A foot pump's barrel rocks on a pin behind its closed end. This piece joins barrel and pin. Datum: centre of the barrel's end face, x rearward along the axis, z up.

- Barrel: steel cup, 53.6 mm outside, with a flat end only 0.8 mm thick that needs backing.
- Pin: 6 mm, crosswise at x 11, z -6, held in two frame rails whose inner edges are 36 mm from the mid-plane.
- The piece must keep the barrel central between the rails.
- At the end of each stroke two lever arms land on it at z 14.6, from x 4 rearward. Their undersides begin 29 mm from the mid-plane.
- Loads: 1,490 N rearward from air at 7 bar, and 435 N down from both arms together.
- A frame rod lies behind it, from x 25.
- 200,000 a year, used in the wet.

Air pushes on the middle of the piece and the pin holds it at the sides, so it bends like a short beam. A flat 2 mm plate would reach about 830 MPa. With 10 mm flanges folded along top and bottom, the section modulus rises from 21 to 99 mm³ and the stress drops to 17,500 / 99 = 177 MPa. S355 bears that.

Two ears fold back from the sides and carry the pin in 6.3 mm holes. Their outer faces are 71 mm apart, 0.5 mm from each rail, so they also centre the barrel.

The upper flange does a second job. Its top is at z 14.6 and it reaches 31 mm out, which gives each arm 2 mm to land on, almost above the pin.

The blank is pierced and cut in one die, then folded. Its flat back takes four spot welds to the barrel, and paint follows. The piece is not symmetrical, so the welding fixture must refuse it upside down.

The model, in FreeCAD:

```python
"""Bracket. A flanged tray that backs the barrel's end. Its ears carry the barrel pin, and the arms land on its upper flange right above it."""

import FreeCAD as App
import Part
from FreeCAD import Vector

RAIL_Y = 40.5
ARM_Y = 35.5
PIN_HOLE = 6.3
BARREL_PIN_DOWN = 6
BARREL_PIN_BACK = 11
BRACKET_T, BRACKET_R, BRACKET_TOP, BRACKET_FOOT, FLANGE_H, FLANGE_Y, EAR_L = 2, 2, 14.6, -17, 10, 31, 19


def rounded_box(x, width, height, length, r):
    """A box from x forward, centred on y and z, its two long back edges rounded."""
    box = Part.makeBox(height, width, length, Vector(x, -width / 2, -length / 2))
    edges = [e for e in box.Edges if abs(e.CenterOfMass.x - x) < 1e-6 and abs(e.CenterOfMass.z) < 1e-6]
    return box.makeFillet(r, edges)


def channel(width, height, length, t, r):
    """A U section, its back on x = 0."""
    outer = rounded_box(0, width, height, length, r + t)
    inner = rounded_box(t, width - 2 * t, height, length, r)
    return outer.cut(inner)


BRACKET_BEND = BRACKET_T + BRACKET_R
BRACKET_H = BRACKET_TOP - BRACKET_FOOT
middle = Vector(0, 0, (BRACKET_TOP + BRACKET_FOOT) / 2)

ears = channel(2 * ARM_Y, EAR_L, BRACKET_H - 2 * BRACKET_BEND, BRACKET_T, BRACKET_R)
ear_corners = [
    e for e in ears.Edges
    if abs(e.CenterOfMass.x - EAR_L) < 1e-6 and abs(e.Length - BRACKET_T) < 1e-6
]
ears = ears.makeFillet(6, ear_corners).translated(middle)
pin_hole = Part.makeCylinder(
    PIN_HOLE / 2, 2 * RAIL_Y, Vector(BARREL_PIN_BACK, -RAIL_Y, -BARREL_PIN_DOWN), Vector(0, 1, 0)
)
ears = ears.cut(pin_hole)

flanges = channel(BRACKET_H, FLANGE_H, 2 * FLANGE_Y, BRACKET_T, BRACKET_R)
flanges = flanges.rotated(Vector(0, 0, 0), Vector(1, 0, 0), 90).translated(middle)

result = ears.fuse(flanges).removeSplitter()
Part.show(result)
```
